This piece is the middle of a small servo's body and fixes its three shaft centres. Datum: lower joint face z = 0, output axis x = y = 0.
- Body 12 x 23.2 mm, y from 6 to -17.2; upper joint face at z = 12.
- Motor from below at y = -11.7: can 10 mm, flats 8 mm along y, front face at z = 11.1 with its edge rounded by 0.5 mm, front bush 4 x 0.8 mm.
- Potentiometer 8.5 mm wide, round about the output axis but cut flat at y = 3.8, back at y = -4.4, top at z = 9.3.
- Bronze bush 4.5 mm, 1.8 mm deep from z = 12; 53 N sideways. The output's 1.5 mm tail runs through it into the potentiometer.
- Pin 1.2 mm at y = -6.1, from z = 9.6; gear seat at z = 12.15; 20 N.
- Cover rooms, round-ended: upper 10.54 mm wide (end centres y = 0, -11.2), lower 10.3 mm (end centres y = 0, -11.7, cut flat at y = 4 and -15.85).
- Screws 1.2 mm at x = ±4.7, y = 4.7 and -15.9.
- Lead: three 1.1 mm cores, centre z = -2.45, in a 3.4 mm slot at y = 4 to 4.8 with its floor at z = -2.9; clamp it.
- 100,000 a year.

All three shaft seats belong in one 0.9 mm deck, so that a single side of the mould sets the centres. I injection mould the piece in PA6-GF30, which is stiff enough at thin walls.

The motor pocket and the outside both draft by 0.5 degrees the same way, which keeps the side wall at 0.83 mm from top to bottom. The pocket closes to 0.14 mm of play at the deck, where the motor has to be true.

The deck is too thin for the pin and the bush, so each gets a boss below it. The pin's socket is 2.55 mm deep. The bush presses 0.05 mm tight against a floor, and the potentiometer rests on the underside of that boss.

Five ribs centre the potentiometer. Four of them run on 0.9 mm past the lower face and register the bottom cover. Ribs at both ends of the deck do the same for the top cover. A tongue reaches 2 mm down and leaves 0.9 mm for the 1.1 mm cores, which clamps the lead.

The part in CadQuery (millimetres):

```python
"""Middle case. The lower joint face is at z = 6 here, so every height is 6 mm more than in the brief."""

import math
import cadquery as cq

CASE_W, CASE_L, CASE_R, LEAD_END_Y = 12, 23.2, 0.8, 6
CASE_Y = LEAD_END_Y - CASE_L / 2
LOWER_SEAM_Z = 6
DECK_Z = 18
SEAM_BREAK = 0.1
CHANNEL_DEPTH = 1.2
DRAFT = 0.5
SLOPE = math.tan(math.radians(DRAFT))
WALL, END_WALL, ROOM_R, FLOOR_R, LEAD_IN = 0.9, 0.8, 0.8, 0.3, 0.3
GEAR_ROOM_W, BOARD_ROOM_W = 10.54, 10.3
RIB_W, RIB_Y, REGISTER_H, REGISTER_PLAY, REGISTER_START = 0.9, -3.5, 0.9, 0.03, 2
ROOM_LEAD_Y = LEAD_END_Y - CHANNEL_DEPTH - END_WALL
PIN_Y = -6.1
MOTOR_CENTRES = 5.6
MOTOR_Y = PIN_Y - MOTOR_CENTRES
SCREW_INSET = 1.3
SCREW_HOLE_D = 1.3
SCREWS = [(x * (CASE_W / 2 - SCREW_INSET), CASE_Y + y * (CASE_L / 2 - SCREW_INSET)) for y in (1, -1) for x in (1, -1)]
CASE_GAP = 0.15
PIN_SEAT_Z = DECK_Z + CASE_GAP
PIN_D = 1.2
PIN_Z = 15.6
PIN_BOSS_D = 2.9
PIN_PLAY = 0.01
AXLE_D = 2
OUTPUT_BUSH_D = 4.5
OUTPUT_BUSH_SEAT_L = 1.8
OUTPUT_BUSH_PRESS = 0.05
OUTPUT_BUSH_Z = DECK_Z - OUTPUT_BUSH_SEAT_L
MOTOR_D = 10
MOTOR_FLATS = 8
MOTOR_PLAY = 0.14
MOTOR_Z = DECK_Z - WALL
MOTOR_BUSH_D = 4
BUSH_PLAY = 0.02
POT_W = 8.5
POT_BACK_Y = -4.4
POT_H = 3.2
POT_PLAY = 0.1
POT_Z = OUTPUT_BUSH_Z - WALL
CORE_D, LEAD_Z = 1.1, 3.55
LEAD_SLOT_W, LEAD_PINCH_H, TONGUE_PLAY = 3 * CORE_D + 0.1, 0.9, 0.2


def level(z, y=0):
    return cq.Workplane("XY", origin=(0, y, z))


def room_plan(width, end_y, start_y):
    """Round about the output axis, round about the motor, and cut flat at end_y and start_y."""
    return (
        cq.Sketch()
        .push([(0, MOTOR_Y / 2)])
        .slot(-MOTOR_Y, width, 90)
        .reset()
        .push([(0, (start_y + end_y) / 2)])
        .rect(CASE_W, start_y - end_y, mode="i")
        .reset()
    )


def guide_plan(inner_r, width):
    """Four ribs that guide the potentiometer: two in the corners, two on the side walls."""
    r = inner_r + RIB_W
    x, y = r * math.cos(math.radians(40)), r * math.sin(math.radians(40))
    return (
        cq.Sketch()
        .push([(x, y)])
        .rect(2 * RIB_W, width, 40)
        .reset()
        .push([(-x, y)])
        .rect(2 * RIB_W, width, -40)
        .reset()
        .push([(r, RIB_Y), (-r, RIB_Y)])
        .rect(2 * RIB_W, width)
        .reset()
    )


height, depth = DECK_Z - LOWER_SEAM_Z, MOTOR_Z - LOWER_SEAM_Z
flare = SLOPE * depth
pocket_w, pocket_flats = MOTOR_D + MOTOR_PLAY + 2 * flare, MOTOR_FLATS + MOTOR_PLAY + 2 * flare
guide_r, tongue_w, seat_r = (POT_W + POT_PLAY) / 2 + flare, LEAD_SLOT_W - TONGUE_PLAY, (MOTOR_BUSH_D + BUSH_PLAY) / 2

case = (
    level(LOWER_SEAM_Z, CASE_Y)
    .placeSketch(cq.Sketch().rect(CASE_W, CASE_L).vertices().fillet(CASE_R))
    .extrude(height, taper=DRAFT)
    .faces("|Z")
    .edges()
    .chamfer(SEAM_BREAK)
)

# Ribs on the deck that register the top cover at both ends
register_plan = (
    cq.Sketch()
    .slot(-2 * CASE_Y, GEAR_ROOM_W - 2 * REGISTER_PLAY, 90)
    .slot(-2 * CASE_Y, GEAR_ROOM_W - 2 * RIB_W, 90, mode="s")
    .rect(CASE_W, 2 * (REGISTER_START - CASE_Y), mode="s")
)
case = case.union(
    level(DECK_Z, CASE_Y)
    .placeSketch(register_plan)
    .extrude(REGISTER_H)
    .faces(">Z")
    .edges()
    .chamfer(LEAD_IN / 2)
)

# Motor pocket and potentiometer room, with the partition between them
partition_y = MOTOR_Y + pocket_flats / 2
motor_pocket = room_plan(pocket_w, MOTOR_Y - pocket_flats / 2, partition_y).vertices(">Y").fillet(ROOM_R)
pot_room = room_plan(pocket_w, partition_y + WALL - flare, LEAD_END_Y).vertices("<Y").fillet(ROOM_R)
case = (
    case.cut(level(LOWER_SEAM_Z).placeSketch(motor_pocket).extrude(depth, taper=DRAFT))
    .cut(level(LOWER_SEAM_Z).placeSketch(pot_room).extrude(depth, taper=DRAFT))
    .edges(cq.selectors.BoxSelector((-CASE_W, -CASE_L, MOTOR_Z - FLOOR_R), (CASE_W, CASE_L, MOTOR_Z + FLOOR_R)))
    .fillet(FLOOR_R)
)

# Four guide ribs and the lead's pad
guides = (
    guide_plan(guide_r - flare, RIB_W + 2 * flare)
    .push([(0, ROOM_LEAD_Y - flare + CASE_W / 2)])
    .rect(tongue_w + 2 * flare, CASE_W)
    .reset()
    .push([(0, MOTOR_Y / 2)])
    .slot(-MOTOR_Y, pocket_w + WALL, 90, mode="i")
    .reset()
)
case = case.union(level(MOTOR_Z).placeSketch(guides).extrude(-depth, taper=DRAFT))

# The guide ribs run on as registers of the bottom cover, and the pad as a tongue that pinches the lead
registers = (
    guide_plan(guide_r, RIB_W)
    .push([(0, MOTOR_Y / 2)])
    .slot(-MOTOR_Y, BOARD_ROOM_W - 2 * REGISTER_PLAY, 90, mode="i")
    .reset()
)
case = case.union(level(LOWER_SEAM_Z).placeSketch(registers).extrude(-REGISTER_H))
case = case.union(
    level(LOWER_SEAM_Z, ROOM_LEAD_Y + END_WALL / 2)
    .rect(tongue_w, END_WALL)
    .extrude(-(LOWER_SEAM_Z - LEAD_Z - LEAD_PINCH_H / 2))
    .edges("<Z and |X")
    .chamfer(LEAD_IN / 2)
)

# Rib on the partition that guides the potentiometer's back
back_rib_l = POT_BACK_Y - PIN_Y + WALL
case = case.union(
    level(MOTOR_Z, POT_BACK_Y - POT_PLAY / 2 - back_rib_l / 2)
    .rect(RIB_W, back_rib_l)
    .extrude(POT_Z - POT_H / 2 - MOTOR_Z, taper=DRAFT)
)

# Boss and socket of the gear pin
case = (
    case.union(level(PIN_Z - WALL, PIN_Y).circle(PIN_BOSS_D / 2).extrude(PIN_SEAT_Z - PIN_Z + WALL))
    .copyWorkplane(level(PIN_SEAT_Z))
    .pushPoints([(0, PIN_Y)])
    .cskHole(PIN_D + PIN_PLAY, PIN_D + LEAD_IN, 60, depth=PIN_SEAT_Z - PIN_Z)
)

# Boss and seat of the output's bush; the potentiometer sits against the boss
case = (
    case.union(level(POT_Z).circle(OUTPUT_BUSH_D / 2 + WALL).extrude(MOTOR_Z - POT_Z))
    .cut(level(POT_Z).circle(AXLE_D / 2).extrude(WALL))
    .copyWorkplane(level(DECK_Z))
    .pushPoints([(0, 0)])
    .cskHole(OUTPUT_BUSH_D - OUTPUT_BUSH_PRESS, OUTPUT_BUSH_D + LEAD_IN / 2, 60, depth=OUTPUT_BUSH_SEAT_L)
)

# Seat of the motor's bush, and the screws' holes
case = (
    case.cut(level(MOTOR_Z, MOTOR_Y).circle(seat_r).extrude(WALL))
    .cut(cq.Solid.makeCone(seat_r + LEAD_IN / 2, seat_r, LEAD_IN, cq.Vector(0, MOTOR_Y, MOTOR_Z)))
    .cut(level(LOWER_SEAM_Z).pushPoints(SCREWS).circle(SCREW_HOLE_D / 2).extrude(height))
)

result = case
```
